Needed: 100,000 hooks a year for pruning shears. The hook cradles a branch up to 20 mm while a blade slices past it. Datum: pivot axis, tool shut; x to the tip, y to the palm; the blade slides on z = 0, the hook lies below.

- Blade edge to cover when shut: radius 43 about (29, 24), from 242.5° to 318°.
- An M8 × 1 bolt screws in at the pivot; the blade has 0.02 mm end play, yet the edges must stay within 0.05 mm of each other where they cross.
- The blade's 3 mm pin, 11 mm out at 203°, runs free for 45°, then stops.
- Upper handle: M3 screws at (−23, 14) and (−39, 14); floor at y = 10.5, x = −58 to −73.
- Spring, 9.3 mm inside, along x = −28: seat at y = 9.5, shut stop inside it at y = 0.39.
- Latch: 3 mm rivet at (−15, 9.5); its 0.2 mm pip rests 6 mm out at 31° and 51°.
- 570 N from the branch at 37 mm; rain, sap.

A threaded plate under heavy bending load suits C45: blanked, drilled and tapped, hardened, ground and hard-chromed. It is 3.75 mm thick.

A flat face would let the end play open a gap at the edges. So the sliding face rises from x = 15 to 0.15 mm at the tip, which takes up the play and, late in the stroke, presses the edges together.

The hollow has a radius of 38 mm, so a 20 mm branch lies well inside it. The back is ground away to leave a 60° edge that bruises less. Toward the throat this relief runs out on an 8 mm radius, because a sudden end would leave a notch where the hook bends most.

Behind the pivot, an open rim of 9 mm radius clears the pin by 0.5 mm and ends in a radial face that stops it at 45°. The tang carries a spur inside the spring and a tail that bears on the handle's floor. Two 2 mm conical seats take the latch's pip.

The part in CadQuery (millimetres):

```python
"""Hook. With its set unsprung."""

import cadquery as cq
from math import asin, cos, degrees, radians, sin, tan

OPENING, OVERTRAVEL = 45, 1.5  # from the latched pose to the open stop and to the shut stop
UPPER_SCREWS = [(-23, 14), (-39, 14)]
SCREW_HOLE = 3.2
TANG_EDGE = 4.5
TAIL_END = -73
TAIL_H = 6
UPPER_PAD = 10.5
THREAD_D = 8
THREAD_MOUTH = 8.8
PIN_R, PIN_ANGLE = 11, 203
PIN_D = 3
HOOK_T, HOOK_BEVEL, HOOK_BEVEL_FROM = 3.75, 60, 266
FADE_R, FADE_ARC = 8, 60  # toward the throat the bevel fades out on this radius, and leaves no notch at the hook's root
SET, SET_FROM = 0.15, 15
HOOK_BACK = [(9, -17.5), (27, -21), (49, -16.5), (60, -8), (63.5, -1.5)]  # tip
HOLLOW_CENTRE, HOLLOW_R, HOLLOW_FROM, HOLLOW_TO = (33, 24), 38, 248, 319.5
HOOK_HUB, HOOK_WAIST, RIM_R, HEEL_R = [(12.5, 4), (3, 11)], 190, 9, 13.2
HOOK_TANG = [(-7, 14.1), (-15.5, 17.6), (-24, 19.5), (-40, 19.5), (-47, 14.5), (-57, UPPER_PAD), (TAIL_END, UPPER_PAD),
             (TAIL_END, UPPER_PAD - TAIL_H)]
SPRING_X = -28
SPRING_POCKET = 12.4
RECESS = 2.5
SPRING_TOP = UPPER_SCREWS[0][1] - TANG_EDGE
PEG_W = 5.4
PEG_ROUND = 1
PEG_TIP = (PEG_W / 2 - PEG_ROUND - SPRING_X) * tan(radians(OVERTRAVEL / 2))
LATCH_AT = (-15, 9.5)
LATCH_SWING = 20
PIP_R = 6
PIP_ANGLE = 31
SEAT_D = 2
SEAT_CONE = 118
RIVET_D = 3


def polar(r, angle, centre=(0, 0)):
    return centre[0] + r * cos(radians(angle)), centre[1] + r * sin(radians(angle))


def corners(face, *points):
    return [min(face.Vertices(), key=lambda v: (v.Center() - cq.Vector(p)).Length) for p in points]


def corner_arc(curve, end, other, r):
    """Rounds the corner between a curve's end (0 or 1) and the line from there to another point.

    Gives the arc's place along the curve, its middle and its point on the line; the material is left of the curve.
    """
    up, corner = cq.Vector(0, 0, 1), curve.positionAt(end)
    line_normal = up.cross((cq.Vector(other) - corner) * (1 if end else -1)).normalized()
    near, far = end, 0.5
    for _ in range(50):
        at = (near + far) / 2
        curve_normal = up.cross(curve.tangentAt(at))
        centre = curve.positionAt(at) + curve_normal * r
        if (centre - corner).dot(line_normal) < r:
            near = at
        else:
            far = at
    return at, centre - (line_normal + curve_normal).normalized() * r, centre - line_normal * r


def spring_seat(y, side):
    """A tang's inner edge, front to rear: the spring's seat with its spur; side is 1 for the hook and -1 for the blade"""
    front, rear = SPRING_X + SPRING_POCKET / 2 + 1, SPRING_X - SPRING_POCKET / 2
    fore, aft, tip = SPRING_X + PEG_W / 2, SPRING_X - PEG_W / 2, side * PEG_TIP
    return [(front, y), (fore, y), (fore, tip), (aft, tip), (aft, y), (rear, y), (rear - 2, y - side * RECESS)]


def wheel_cut(centre, start, section, angle=100):
    """What a grinding wheel takes along an arc, from the start angle until it runs out; section: (radius, z)."""
    plane = cq.Plane(origin=(*centre, 0), xDir=(*polar(1, start), 0), normal=(*polar(1, start - 90), 0))
    return cq.Workplane(plane).polyline(section).close().revolve(angle, (0, 0, 0), (0, 1, 0))


def hook_profile():
    throat, hollow, tip = (polar(HOLLOW_R, a, HOLLOW_CENTRE) for a in (HOLLOW_FROM, 270, HOLLOW_TO))
    seat = spring_seat(SPRING_TOP, 1)
    # The stop pin runs free round the rim until it meets the heel
    stop = PIN_ANGLE + OPENING + degrees(asin(PIN_D / 2 / PIN_R))
    rim, heel = [polar(RIM_R, a) for a in (HOOK_WAIST, PIN_ANGLE, stop)], polar(HEEL_R, stop)

    back = cq.Edge.makeSpline([cq.Vector(p) for p in (heel, *HOOK_BACK)])
    heel_at, heel_middle, heel_side = corner_arc(back, 0, rim[-1], 0.8)
    tip_at, tip_middle, tip_side = corner_arc(back, 1, tip, 0.8)
    back = back.trim(back.paramAt(heel_at), back.paramAt(tip_at))
    back_start, back_end = back.startPoint(), back.endPoint()

    outline = (
        cq.Workplane(obj=back)
        .toPending()
        .moveTo(back_end.x, back_end.y)
        .threePointArc(tip_middle, tip_side)
        .lineTo(*tip)
        .threePointArc(hollow, throat)
        .threePointArc(*HOOK_HUB)
        .polyline([*HOOK_TANG, *seat[::-1], rim[0]], includeCurrent=True)
        .threePointArc(*rim[1:])
        .lineTo(heel_side.x, heel_side.y)
        .threePointArc(heel_middle, back_start)
        .wire()
    )
    profile = cq.Face.makeFromWires(outline.val())
    for radius, points in [
        (3, [throat, HOOK_HUB[-1], *HOOK_TANG[:-2], seat[0], rim[0]]),
        (1.5, HOOK_TANG[-2:]),
        (PEG_ROUND, [*seat[2:4], *seat[5:]]),
        (0.8, [rim[-1], tip]),
        (0.5, [seat[1], seat[4]]),
    ]:
        profile = profile.fillet2D(radius, corners(profile, *points))
    return profile


SET_ANGLE = degrees(SET / (HOOK_BACK[-1][0] - SET_FROM))
DETENT_SEATS = [polar(PIP_R, PIP_ANGLE + a, LATCH_AT) for a in (0, LATCH_SWING)]
SEAT_DEPTH = SEAT_D / 2 / tan(radians(SEAT_CONE / 2))
FADE_CENTRE = polar(HOLLOW_R - FADE_R, HOOK_BEVEL_FROM, HOLLOW_CENTRE)

width = (HOOK_T + SET) / tan(radians(HOOK_BEVEL))
relief = [wheel_cut(centre, start, [(r, SET), (r - 1, SET), (r - 1, -HOOK_T), (r + width, -HOOK_T)], angle)
          for centre, r, start, angle in [(HOLLOW_CENTRE, HOLLOW_R, HOOK_BEVEL_FROM, 100),
                                          (FADE_CENTRE, FADE_R, HOOK_BEVEL_FROM - FADE_ARC, FADE_ARC)]]
above = (
    cq.Workplane("XZ")
    .polyline([(TAIL_END - 1, 1), (TAIL_END - 1, 0), (SET_FROM, 0), polar(60, SET_ANGLE, (SET_FROM, 0)), (SET_FROM + 60, 1)])
    .close()
    .extrude(30, both=True)
)
seat_cone = cq.Solid.makeCone(0, SEAT_D / 2, SEAT_DEPTH, cq.Vector(0, 0, -SEAT_DEPTH), cq.Vector(0, 0, 1))

hook = cq.Workplane(obj=hook_profile()).extrude(HOOK_T + 2 * SET).translate((0, 0, -HOOK_T)).cut(above)
for cut in relief:
    hook = hook.cut(cut)

result = (
    hook
    .pushPoints([(0, 0)]).cskHole(THREAD_D, THREAD_MOUTH, 90)
    .pushPoints(UPPER_SCREWS).hole(SCREW_HOLE)
    .pushPoints([LATCH_AT]).hole(RIVET_D)
    .pushPoints(DETENT_SEATS).cutEach(lambda loc: seat_cone.moved(loc))
)
```
